A steering gearmotor must be held above the large gear that it drives, at a distance that can be set. The datum is the large gear's axis, x across and y along the machine, in mm. The pinion's axis is nominally at (0, −180). The motor has a 115 mm square flange, a 110 mm spigot 12 mm long and four M8 screws on a 130 mm circle. Six 32 mm pillars end at one height, at (±85, 152), (±100, −162) and (±100, −215), each with an M12 screw. Cables rise through the gear's 64 mm bore. An angle reader hangs below on M4 screws at (±9, 66). Walls stand at x −215 and 153 and at y −255 and 175. The pinion's peak torque is 380 N m at 36 mm radius. Make 240 a year for a sheltered place.

Everything here meets one plane, so a flat 10 mm S355 plate is enough, laser-cut, then bored, drilled and tapped. Ten millimetres gives the M8 motor screws 1.25 diameters of thread, so no nuts are needed underneath, where the gear turns.

The pillar holes are 13.5 mm for M12 screws. The plate can slide 0.75 mm either way before they are tightened, and that sets the backlash. Friction then has to hold the tooth force: 380 / 0.036 = 10.6 kN along the teeth, 11.2 kN with the separating part. Six screws at about 37 kN with a friction of 0.12 hold 27 kN.

The motor's spigot sits in a 110 H7 hole, bored after the laser, with two pillars on each side of it. The same 11.2 kN passes from the motor to the plate, and the four M8 screws, at about 16 kN each, hold only 7.7 kN by friction. In a plain 110.3 mm hole the motor could shift 0.15 mm at peak torque and upset the backlash, so the hole is bored to fit and the spigot takes the force. The screws then hold only the torque, 380 N m of the 500 N m that their friction gives at 65 mm radius. A 70 mm hole over the gear's bore clears the cables. Two further windows are cut across the middle. The outline, 236 × 418 mm, stays 5 mm or more from the walls.

CAD program (CadQuery, mm):

```python
"""Motor bridge."""

import math
import cadquery as cq

CLEAR = {3: 3.4, 4: 4.5, 5: 5.5, 6: 6.6, 8: 9, 10: 11, 12: 13.5, 16: 17.5}  # clearance holes, ISO 273 medium


def grid(us, vs):
    return [(u, v) for u in us for v in vs]


MODULE = 4
GEAR_TEETH = 72
PINION_TEETH = 18
PINION_Y = -MODULE * (GEAR_TEETH + PINION_TEETH) / 2
CABLE_WAY = 64
BRIDGE_T = 10
PILLARS = grid((-85, 85), [152]) + grid((-100, 100), (-162, -215))
GEARMOTOR_PILOT = 110  # bored H7 after the laser: the motor's spigot takes the tooth force
GEARMOTOR_CIRCLE = 130
READER_SCREWS = [(-9, 66), (9, 66)]


def window(u0, u1, v0, v1, radius):
    return (
        cq.Workplane("XY")
        .box(u1 - u0, v1 - v0, BRIDGE_T)
        .edges("|Z")
        .fillet(radius)
        .translate(((u0 + u1) / 2, (v0 + v1) / 2, 0))
    )


# the sides lean in above y = -140, with a radius of 40 at the bend
lean = math.atan2(118 - 103, 170 + 140)
tangent = 40 * math.tan(lean / 2)
bend_u = 118 - tangent * math.sin(lean)
bend_v = -140 + tangent * math.cos(lean)

bridge = (
    cq.Workplane("XY")
    .workplane(offset=-BRIDGE_T / 2)
    .moveTo(-118, -248)
    .lineTo(118, -248)
    .lineTo(118, -140 - tangent)
    .tangentArcPoint((bend_u, bend_v), relative=False)
    .lineTo(103, 170)
    .lineTo(-103, 170)
    .lineTo(-bend_u, bend_v)
    .tangentArcPoint((-118, -140 - tangent), relative=False)
    .close()
    .extrude(BRIDGE_T)
    .edges("|Z and (<Y or >Y)")
    .fillet(15)
    .cut(window(-55, 55, 95, 145, 20))
    .cut(window(-70, 70, -100, -55, 20))
)

result = (
    bridge.faces(">Z")
    .workplane(origin=(0, 0, 0))
    .pushPoints([(0, 0)])
    .hole(CABLE_WAY + 6)
    .pushPoints(PILLARS)
    .hole(CLEAR[12])
    .pushPoints(READER_SCREWS)
    .hole(CLEAR[4])
    .pushPoints([(0, PINION_Y)])
    .hole(GEARMOTOR_PILOT)
    .center(0, PINION_Y)
    .polarArray(GEARMOTOR_CIRCLE / 2, 45, 360, 4)
    .hole(8)
)
```
